- Fixed foot of a floor-mounted robot arm. Datum: the vertical main axis, with z = 0 on the stand.
- Stand: four M16 screws on a 305 mm square, Ø12 dowels at y ±146.
- Main reducer's output sits at z 69: Ø156, nine M10 on Ø126. Its Ø222 flange turns above. On the same Ø126 lie a Ø8 dowel, at -100° from x, and its grease outlet, at 100°, which takes an M10 × 1 elbow from below.
- The turning rim starts at z 140. Its stop lug hangs to z 128, at radius 155 to 181.
- A fixed Ø55 cable tube on the axis is held from below by four M5 on Ø72.
- End stop: Ø25 pin at x 168 in a slide 40 × 52 × 45 mm high, between two Ø40 × 63 buffers along y. It moves 25 mm each way under 19 kN.
- Connector plate 184 × 114 mm at x 300, centre z 62.
- Lid 68 × 190 mm on top of the cable box at x 230, on four M5, over a battery board on four M3. A cable clip on the box's floor, M6 at x 208, y 14. Bottom cover Ø250, six M5 on Ø234.
- Peak loads: 1,200 N m twist, 1,130 N m overturning; about 4,800 N m overturning if the arm above runs into its own stop.
- Boring head limit Ø100. Oil mist. 200 a year.

The base joins a drum, four feet and a cable box, with rooms inside. At 200 a year that is a sand casting. Ductile iron takes the stop's blows.

The drum has walls of 12 to 14 mm and a deck at z 56 to 66. A thicker boss in the deck carries the reducer in a Ø156 pilot, 3 mm deep. That seat is too wide for the boring head, so a cutter mills it on a circular path. The drum ends at z 135, 5 mm under the rim.

Four ribbed feet spread the bolts. In the worst crash, with the arm over a corner, overturning pulls the opposite corner's screw with about 4,800/(0.305 × √2) = 11.1 kN, little for M16. An M8 jack thread in each foot lifts the base off its dowels.

The stop's cradle is cast on the deck, 180 mm between walls: 52 + 2 × 63 plus 1 mm of play each side. It stays unmachined. A 27 × 77 mm slot above it lets the pin travel. The slot also lets oil mist into the cradle, and through an open back it would reach the cable box and the backs of the sockets. A cast wall there would bar the buffers' way in. So the deck's edge at x 198 has two M4 threads 10 mm deep, at y ±60 and z 61, for a sheet that shuts the 180 × 47 mm opening between cradle and box once the slide and buffers are in. The sheet is asked for as a new piece of the arm: 0.5 mm spring steel, 186 × 60 mm over a soft rubber lip, its foot set on the deck's edge with liquid gasket. That is 3 mm too much at each wall of the box and at its ceiling, so the lip presses on them even if the casting comes out 2 mm wide. The sheet bends on its way in through the 144 mm wide connector opening, and gives way if a squeezed buffer swells against it.

CAD program (FreeCAD, mm):

```python
"""Base."""

import math
import FreeCAD as App
import Part
from FreeCAD import Vector

DRAFT, STOCK, LEAD_IN = 1.5, 3, 0.5  # on castings, on their machined faces, on bores and spigots
END_FLOAT = 0.5  # added depth in the hole for the reducer's dowel
PITCH = {2: 0.4, 3: 0.5, 4: 0.7, 5: 0.8, 6: 1, 8: 1.25, 10: 1.5, 16: 2}
CLEARANCE = {2: 2.4, 3: 3.4, 4: 4.5, 5: 5.5, 6: 6.6, 8: 9, 10: 11, 16: 18}
COUNTERBORE = {3: 6.5, 4: 8, 5: 10, 6: 11, 8: 15, 10: 18, 16: 33}
DRILL_POINT = 0.3  # height of a 118 degree point, in diameters
MARK_SIZE = (3, 2)  # a slot each side of every joint: a 3 mm blade drops into both when the axis stands at zero
ORIGIN, UP = Vector(0, 0, 0), Vector(0, 0, 1)


def top(z, x=0, y=0):
    return App.Placement(Vector(x, y, z), App.Rotation())


def under(z, x=0, y=0):
    return App.Placement(Vector(x, y, z), App.Rotation(Vector(1, 0, 0), 180))


def near(y, x=0, z=0):
    return App.Placement(Vector(x, y, z), App.Rotation(Vector(1, 0, 0), 90))


def rear(x, y=0, z=0):
    return App.Placement(Vector(x, y, z), App.Rotation(Vector(1, 1, 1), 120))


def polar(r, angle):
    return r * math.cos(math.radians(angle)), r * math.sin(math.radians(angle))


def ring(diameter, count, start=0):
    return [polar(diameter / 2, start + 360 * k / count) for k in range(count)]


def corners(w, h):
    return [(sx * w / 2, sy * h / 2) for sx, sy in ((1, 1), (-1, 1), (-1, -1), (1, -1))]


def pair(dx, dy=0):
    return [(-dx / 2, -dy / 2), (dx / 2, dy / 2)]


def flipped(spots):
    """The same places, on a face that looks the other way."""
    return [(x, -y) for x, y in spots]


CENTRE = [(0, 0)]


def tapped(face, spots, m, depth, through=False, pitch=None):
    return face, spots, m, depth, "tap", through, None, pitch or PITCH[m]


def drilled(face, spots, d, depth, sink=None):
    return face, spots, d, depth, "drill", True, sink, None


def reamed(face, spots, d, depth, through=False):
    return face, spots, d, depth, "ream", through, None, None


def bolted(face, spots, m, depth, sunk=0):
    """Clearance holes for socket screws, counterbored by sunk."""
    return drilled(face, spots, CLEARANCE[m], depth, (COUNTERBORE[m], sunk) if sunk else None)


def depths(d, depth, kind, through, pitch):
    """How deep the full size goes; then diameter and depth of the drill that goes first."""
    if kind == "tap":
        full = depth + (2 * pitch if through else 0)
        return full, round(d - pitch + 0.01, 1), full + (1.6 if through else 2.5) * pitch
    full = depth + (1 if through else 0)
    return (full, d - 0.2, full + 1) if kind == "ream" else (full, d, full)


J1_OUTPUT, J1_OUT_CIRCLE = 156, 126
OUTPUT_SCREWS = 9
OUTPUT_PILOT = 3
CARRIER_DOWEL, CARRIER_DOWEL_TURN = (8, 20), 100
DRAIN_AT = polar(J1_OUT_CIRCLE / 2, -CARRIER_DOWEL_TURN)
TUBE_SEAL_BORE = 55
BOLT_SQUARE, JACK_SQUARE, FOOT_SQUARE, FOOT_WIDTH, FOOT_HEIGHT = 305, 338, 360, 78, 29
DRUM_R = 146
DRUM_TOP = 135
DRUM_WALL = 12
SOLE_R = 162
SOLE_HEIGHT = 20
RIB, RIB_TOP, RIB_END = 12, 68, 188
BOX_END, BOX_HALF, BOX_TOP, BOX_PAD, BOX_WALL = 300, 102, 123, 126, 10
BOX_PAD_SPAN = (153, 272)
LID_X = 230
LID_SIZE = (68, 190, 42)
BASE_DECK, BASE_BOSS, BASE_BOSS_D = (56, 66), (52, 72), 176
HATCH_D, HATCH_SEAT_D, HATCH_SUNK, HATCH_LEDGE, HATCH_CIRCLE = 210, 252, 8, 20, 234
PLATE_Z = 62
PLATE_OPENING = (144, 99)
TRUNK_CLIP_AT = (208, 14)
LEAD_GROMMET_HOLE = 12
BASE_DOWEL = (12, 24)
STOP_R = 168
STOP_PIN_D = 25
BUFFER_TRAVEL = 25
CRADLE = 44
CRADLE_LIP = (8, 14)
CRADLE_GAP = 76
BOARD_HOLES = (35, 87)
LEAD_HOLE_Y = 62
TUBE_CIRCLE = 72
FOOT_HOLES = bolted(top(FOOT_HEIGHT), corners(BOLT_SQUARE, BOLT_SQUARE), 16, FOOT_HEIGHT, 2)
JACK_TAPS = tapped(top(FOOT_HEIGHT), corners(JACK_SQUARE, JACK_SQUARE), 8, FOOT_HEIGHT, True)  # to lift the base off its dowels
FOOT_DOWELS = reamed(under(0), pair(0, 2 * DRUM_R), BASE_DOWEL[0], BASE_DOWEL[1] / 2 + 1)
J1_DOWEL = reamed(top(BASE_BOSS[1] - OUTPUT_PILOT), flipped([polar(J1_OUT_CIRCLE / 2, CARRIER_DOWEL_TURN)]), CARRIER_DOWEL[0], CARRIER_DOWEL[1] / 2 + END_FLOAT)
DRAIN_TAP = tapped(under(BASE_BOSS[0]), [DRAIN_AT], 10, BASE_BOSS[1] - OUTPUT_PILOT - BASE_BOSS[0], True, 1)
BASE_MARK = (70, DRUM_R - 18, DRUM_R)  # a zero mark, along a ray of its face
J1_CARRIER_HOLES = bolted(under(BASE_BOSS[0]), flipped(ring(J1_OUT_CIRCLE, OUTPUT_SCREWS)), 10, BASE_BOSS[1] - BASE_BOSS[0])
TUBE_TAPS = tapped(under(BASE_BOSS[0]), ring(TUBE_CIRCLE, 4, 45), 5, 11)
HATCH_TAPS = tapped(under(HATCH_SUNK), ring(HATCH_CIRCLE, 6, 30), 5, HATCH_LEDGE - HATCH_SUNK, True)
PLATE_TAPS = tapped(rear(BOX_END, 0, PLATE_Z), corners(166, 84) + pair(166), 5, 10)
LID_TAPS = tapped(top(BOX_PAD, LID_X), corners(50, 170), 5, 13, True)
BOARD_TAPS = tapped(top(BOX_PAD, LID_X), corners(*BOARD_HOLES), 3, 8)
STOP_SLOT_FACE, STOP_SLOT = top(BOX_PAD, STOP_R), (STOP_PIN_D + 2, STOP_PIN_D + 2 + 2 * BUFFER_TRAVEL)
SHIELD_TAPS = tapped(rear(STOP_R + CRADLE / 2 + CRADLE_LIP[0], 0, sum(BASE_DECK) / 2), pair(120), 4, 10)  # in the deck's edge, for the sheet that keeps oil mist out of the cable box
LEAD_HOLE = drilled(top(BOX_PAD, LID_X, LEAD_HOLE_Y), CENTRE, LEAD_GROMMET_HOLE, 13)
TRUNK_CLIP_TAP = tapped(top(BOX_WALL, *TRUNK_CLIP_AT), CENTRE, 6, BOX_WALL, True)
DRIVER_HOLE = drilled(top(BOX_PAD, *TRUNK_CLIP_AT), CENTRE, LEAD_GROMMET_HOLE, 13)  # under the lid, for the clip's screw


def outline(*points):
    """A wire through corners (x, y) or (x, y, radius)."""
    spots, ends = [Vector(p[0], p[1], 0) for p in points], []
    for k, point in enumerate(points):
        at = spots[k]
        r = point[2] if len(point) > 2 else 0
        if not r:
            ends.append((at, None, at))
            continue
        back = (spots[k - 1] - at).normalize()
        on = (spots[(k + 1) % len(spots)] - at).normalize()
        half = back.getAngle(on) / 2
        crown = at + (back + on).normalize() * (r / math.sin(half) - r)
        ends.append((at + back * (r / math.tan(half)), crown, at + on * (r / math.tan(half))))
    edges = []
    for (start, crown, end), (following, _, _) in zip(ends, ends[1:] + ends[:1]):
        if crown is not None:
            edges.append(Part.Arc(start, crown, end).toShape())
        if (following - end).Length > 1e-6:
            edges.append(Part.LineSegment(end, following).toShape())
    return Part.Wire(edges)


def panel(x0, x1, y0, y1, r=0, inset=0):
    x0, x1, y0, y1 = x0 + inset, x1 - inset, y0 + inset, y1 - inset
    r = r - inset if r else 0
    return outline((x0, y0, r), (x1, y0, r), (x1, y1, r), (x0, y1, r))


def square(w, h, r=0):
    return panel(-w / 2, w / 2, -h / 2, h / 2, r)


def slot(start, end, width):
    """A slot round two centres (x, y)."""
    a, b = Vector(start[0], start[1], 0), Vector(end[0], end[1], 0)
    along = (b - a).normalize() * (width / 2)
    side = Vector(-along.y, along.x, 0)
    return Part.Wire([
        Part.LineSegment(a - side, b - side).toShape(),
        Part.Arc(b - side, b + along, b + side).toShape(),
        Part.LineSegment(b + side, a + side).toShape(),
        Part.Arc(a + side, a - along, a - side).toShape(),
    ])


def raised(face, sketch, height):
    """Extrudes a sketch from a face; into the face if the height is below 0."""
    return Part.Face(sketch).extrude(Vector(0, 0, height)).transformed(face.toMatrix())


def drafted(z, sketch, height, draft=DRAFT):
    """A pad that narrows by the draft; sketch gives its outline for an inset."""
    lower = sketch(0).translated(Vector(0, 0, z))
    upper = sketch(height * math.tan(math.radians(draft))).translated(Vector(0, 0, z + height))
    return Part.makeLoft([lower, upper], True, True)


def turned(face, profile):
    """Revolves corners (radius, height) or (radius, height, corner radius) about the face's normal."""
    section = outline(*profile)
    section.rotate(ORIGIN, Vector(1, 0, 0), 90)
    return Part.Face(section).revolve(ORIGIN, UP, 360).transformed(face.toMatrix())


def bored(face, d, depth):
    """A bore with a lead-in."""
    return turned(face, [(0, 0), (d / 2 + LEAD_IN, 0), (d / 2, -LEAD_IN), (d / 2, -depth), (0, -depth)])


def drill(*sets):
    tools = []
    for face, spots, size, deep, kind, through, sinking, pitch in sets:
        full, d, depth = depths(size, deep, kind, through, pitch)
        r, (sink, sunk) = size / 2, sinking or (0, 0)
        profile = [(0, 0)] + ([(sink / 2, 0), (sink / 2, -sunk)] if sunk else []) + [(r, -sunk), (r, -full)]
        profile += [(d / 2, -full), (d / 2, -depth)] if depth > full else []
        profile.append((0, -depth - DRILL_POINT * d))
        tools += [turned(face * top(0, x, y), profile) for x, y in spots]
    return tools


def block(z, sketch, height, edge, draft=DRAFT):
    """A drafted pad with its outer edge rounded."""
    pad = drafted(z, sketch, height, draft)
    return pad.makeFillet(edge, [e for e in pad.Edges if e.CenterOfMass.z > z + height - 1e-3])


def blend(body, parts, r):
    """Joins parts to a body and fillets the corners that this makes."""
    joined = body.fuse(parts).removeSplitter()
    old = Part.makeCompound(body.Edges + [e for part in parts for e in part.Edges])
    new = []
    for e in joined.Edges:
        middle = Part.Vertex(e.valueAt((e.FirstParameter + e.LastParameter) / 2))
        if old.distToShape(middle)[0] > 1e-3:
            new.append(e)
    return joined.makeFillet(r, new)


def foot_outline(inset):
    tip, half, start = FOOT_SQUARE / math.sqrt(2) - inset * math.sqrt(2), FOOT_WIDTH / 2 - inset, DRUM_R - 30 + inset
    r = 5 - inset
    return outline((start, -half), (tip - half, -half, r), (tip, 0, r), (tip - half, half, r), (start, half))


def base_body():
    """The casting from outside: drum on a sole, four ribbed feet, connector box."""
    half = FOOT_WIDTH / 2
    rib = drafted(-STOCK, lambda inset: panel(DRUM_R - 25, RIB_END + 8, -RIB / 2 - 1, RIB / 2 + 1, 0, inset), RIB_TOP + 10)
    slope = outline((DRUM_R - 30, 0), (RIB_END + 8, 0), (RIB_END + 8, FOOT_HEIGHT - 6), (DRUM_R - 8, RIB_TOP, 6), (DRUM_R - 30, RIB_TOP))
    rib = rib.common(raised(near(RIB), slope, 2 * RIB))
    rib = rib.makeFillet(3, [e for e in rib.Edges if e.BoundBox.ZMin > FOOT_HEIGHT - 7 and abs(e.CenterOfMass.y) > 1])

    foot = block(-STOCK, foot_outline, FOOT_HEIGHT + STOCK, 2.5)
    foot = foot.fuse([rib.translated(Vector(0, side * (half - RIB / 2 - 2), 0)) for side in (1, -1)]).removeSplitter()

    lean = (DRUM_TOP - SOLE_HEIGHT) * math.tan(math.radians(DRAFT))
    drum = turned(top(0), [(0, -STOCK), (SOLE_R, -STOCK), (SOLE_R - 1, SOLE_HEIGHT, 5), (DRUM_R, SOLE_HEIGHT, 6), (DRUM_R - lean, DRUM_TOP + STOCK), (0, DRUM_TOP + STOCK)])
    drum.rotate(ORIGIN, UP, 52)  # the sole's seam goes under a foot
    box = block(-STOCK, lambda inset: panel(60, BOX_END + 5, -BOX_HALF, BOX_HALF, 10, inset), BOX_TOP + STOCK, 4, 1.2)
    body = blend(drum, [box], 4)
    pad = drafted(BOX_TOP, lambda inset: panel(*BOX_PAD_SPAN, -LID_SIZE[1] / 2, LID_SIZE[1] / 2, 6, inset), BOX_PAD + STOCK - BOX_TOP, 3)
    body = body.fuse(pad).removeSplitter()
    body = blend(body, [foot.rotated(ORIGIN, UP, side * 135) for side in (1, -1)], 4)
    return body.fuse([foot.rotated(ORIGIN, UP, side * 45) for side in (1, -1)]).removeSplitter()


def base_rooms():
    """The well of the J1 reducer above the deck, the cable room under it and in the box, and the cradle of J1's stop"""
    inner, boss, core_hole = DRUM_R - DRUM_WALL - 3, BASE_BOSS_D / 2, TUBE_SEAL_BORE / 2 - STOCK
    half, (lip, lip_height) = BOX_HALF - BOX_WALL - 2, CRADLE_LIP
    fore, aft = STOP_R - CRADLE / 2, STOP_R + CRADLE / 2

    box = raised(near(half), panel(DRUM_R - 40, BOX_END - 16, BOX_WALL, BOX_TOP - BOX_WALL, 6), 2 * half)
    box = box.cut(Part.makeCylinder(DRUM_R, BOX_TOP))
    box = box.cut(raised(top(BASE_DECK[0]), panel(0, aft + lip, -half, half), BASE_DECK[1] - BASE_DECK[0]))
    for y0, y1 in ((-half, -CRADLE_GAP / 2), (CRADLE_GAP / 2, half)):
        for x0, x1 in ((fore - lip, fore), (aft, aft + lip)):
            box = box.cut(raised(top(BASE_DECK[1]), panel(x0, x1, y0, y1), lip_height))
    box = box.removeSplitter()

    rooms = turned(top(0), [(0, -STOCK), (HATCH_D / 2, -STOCK), (HATCH_D / 2, HATCH_LEDGE, 3), (inner + 2, HATCH_LEDGE, 6), (inner + 2, BASE_DECK[0], 6),
                            (boss, BASE_DECK[0]), (boss - 6, BASE_BOSS[0] - STOCK), (core_hole, BASE_BOSS[0] - STOCK), (core_hole, BASE_BOSS[1] + STOCK),
                            (boss - 3, BASE_BOSS[1] + STOCK), (boss + 3, BASE_DECK[1]), (inner, BASE_DECK[1], 6), (inner, DRUM_TOP + STOCK), (0, DRUM_TOP + STOCK)])
    passage = raised(rear(HATCH_D / 2 - 20), panel(-60, 60, HATCH_LEDGE - 6, BASE_DECK[0] - 2, 8), 80)
    opening = raised(rear(BOX_END - 20, 0, PLATE_Z), square(*PLATE_OPENING, 8), 26)
    return rooms.fuse(passage).fuse(box).fuse(opening).removeSplitter()


stop_reach = (STOP_SLOT[1] - STOP_SLOT[0]) / 2
mark_angle, mark_start, mark_end = BASE_MARK
mark_width, mark_depth = MARK_SIZE

base = base_body()
for tool in (
    base_rooms(),
    Part.makeBox(800, 800, STOCK, Vector(-400, -400, -STOCK)),
    Part.makeCylinder(DRUM_R, STOCK, Vector(0, 0, DRUM_TOP)),
    raised(top(BOX_PAD), panel(BOX_PAD_SPAN[0] - 1, BOX_END, -BOX_HALF, BOX_HALF), STOCK),
    Part.makeBox(10, 300, 300, Vector(BOX_END, -150, -150)),
    Part.makeCylinder(BASE_BOSS_D / 2, STOCK, Vector(0, 0, BASE_BOSS[0] - STOCK)),
    Part.makeCylinder(BASE_BOSS_D / 2 + 5, STOCK, Vector(0, 0, BASE_BOSS[1])),
    bored(under(0), HATCH_SEAT_D, HATCH_SUNK),
    bored(top(BASE_BOSS[1]), J1_OUTPUT, OUTPUT_PILOT),
    bored(under(BASE_BOSS[0]), TUBE_SEAL_BORE + 1, 20),
    raised(STOP_SLOT_FACE, slot((0, -stop_reach), (0, stop_reach), STOP_SLOT[0]), -(BOX_PAD - BOX_TOP + BOX_WALL + 1)),
    raised(top(DRUM_TOP + mark_depth), slot(polar(mark_start, mark_angle), polar(mark_end, mark_angle), mark_width), -2 * mark_depth),
):
    base = base.cut(tool)
base = base.removeSplitter()
base = base.cut(drill(FOOT_HOLES, JACK_TAPS, FOOT_DOWELS, J1_CARRIER_HOLES, J1_DOWEL, DRAIN_TAP, TUBE_TAPS, TRUNK_CLIP_TAP, DRIVER_HOLE, HATCH_TAPS, PLATE_TAPS, LID_TAPS, BOARD_TAPS, LEAD_HOLE, SHIELD_TAPS))

result = base.removeSplitter()
Part.show(result)
```
